Where the cable enters a car charging connector, the chamber with the crimped contacts has to be closed against water. Origin: the ledge at the bottom of the seal's seat, on the chamber's axis; z towards the cable; mm.

- Seat: 8 deep, round with a flat on top. 55.0 across at z 0, widening slightly to 55.2 at z 8; flat 20.5 above the axis. The ledge is 1.1 wide.
- Cable: one round sheath, 14.0 in diameter, through the middle. The seal is strung on it before the contacts are crimped.
- A rib of the handle stands at z 8.3 and keeps the seal from coming out.
- It is pushed in by hand, once, and stays.
- Rain and splashing, −30 °C outside to 90 °C at the sheath.
- The cable moves a little as the connector is handled.

A plug that is squeezed both outwards and inwards closes seat and sheath with one part and no screws. Silicone stays soft from −30 to 90 °C, and at 30 Shore A a hand can press it home and it follows a moving cable. It is compression moulded, parted at an end face so that no flash crosses the sealing sides.

The outline repeats the seat but is 1 larger all round: 57 across, with the flat 21.5 above the axis. The hole is 12, so it presses 1 a side on the 14 mm sheath.

Such a fit wouldn't start by itself. The front half therefore tapers at 20° to about 54.1 across, which is smaller than the seat. The taper guides the plug in, but it leaves room for only about 50 of the 1200 mm³ of rubber that the squeeze displaces. Silicone changes shape but not volume: the plug has about 17,570 mm³, and the seat round the sheath holds about 16,420. The other 1150 mm³ bulges out at the ends, by about 0.6 in all: into the gap of 0.3 before the rib and, inside the ledge, into the open chamber. The seal is 8 thick before it is pressed in, and fills the seat's depth.

The model, in build123d:

```python
"""Core seal."""

from math import radians, tan
from build123d import *

DRAFT = 1.5
SQUEEZE = 1
CABLE_D = 14
WELL_D = 51.8
WELL_FLAT = 18.9
CORE_SEAL_T = 8
LEDGE = 1.6


def lean(height, draft=DRAFT):
    return abs(height) * tan(radians(draft))


def nose(inset):
    """The type 2 well's circle and flat."""
    with BuildSketch() as sketch:
        Circle(WELL_D / 2 - inset)
        split(bisect_by=Plane.XZ.offset(inset - WELL_FLAT))
    return sketch.face()


def slab(shape, inset, z0, z1, draft=DRAFT):
    """A shape from z0 to z1, narrowing by its draft."""
    ends = [Pos(0, 0, z0) * shape(inset), Pos(0, 0, z1) * shape(inset + lean(z1 - z0, draft))]
    return Solid.make_loft([end.outer_wire() for end in ends], ruled=True)


with BuildPart() as seal:
    for z, draft in ((CORE_SEAL_T, 0), (0, 20)):
        add(slab(nose, -LEDGE - SQUEEZE, CORE_SEAL_T / 2, z, draft))
    Hole(CABLE_D / 2 - SQUEEZE)

result = seal.part
```
